Four of these clamp the two end covers of an air cylinder onto its barrel, which makes 48,000 a year. Positions are measured from the rod's middle.

- An M12 nut takes each end, its mouth at 54.4.
- Mounting bolts enter the same nuts from outside and may reach in to 75. The rod must stay clear of them.
- The barrel's surface is 11.8 from the rod's axis.
- Tightening gives 12 kN. With the cylinder bolted to a frame at 10 bar, expect up to 25 kN, pulsing slightly with each stroke.
- The rod is exposed to workshop air and is passed through 17.5 mm holes at assembly.

At 48,000 a year a plain threaded rod should be formed, not cut. I take C45 wire, reduce it to 10.78, close to the pitch diameter of M12, and roll the threads up from it. The shank then needs no turning, and the size leaves room for nickel plating within the thread's tolerance.

The thread is the weakest section: 25,000 / 84.3 = 297 MPa, which calls for a medium-carbon steel.

The rod is 138 long, so its ends stand at 69, 6 short of the deepest bolt. Each nut then holds 14.6 of rod, of which 1.5 is the pointed end that helps it start. The thread is 17 long and runs 2.4 past the nut's mouth, so the nut cannot bind on the shank. Both ends are alike.

The part in CadQuery (millimetres):

```python
"""Tie rod. z runs from one end, so the rod's middle is at TIE_L / 2."""

import cadquery as cq

STROKE = 40
BARREL_L = 68 + STROKE
TIE_M = 12
TIE_D = 10.78
TIE_L, TIE_THREAD, TIE_POINT_D, TIE_POINT = BARREL_L + 30, 17, 9, 1.5

result = (
    cq.Workplane("XY")
    .circle(TIE_M / 2)
    .extrude(TIE_THREAD)
    .faces("<Z")
    .chamfer(TIE_POINT, (TIE_M - TIE_POINT_D) / 2)
    .faces(">Z")
    .workplane()
    .circle(TIE_D / 2)
    .extrude(TIE_L / 2 - TIE_THREAD)
    .mirror("XY", (0, 0, TIE_L / 2), union=True)
)
```
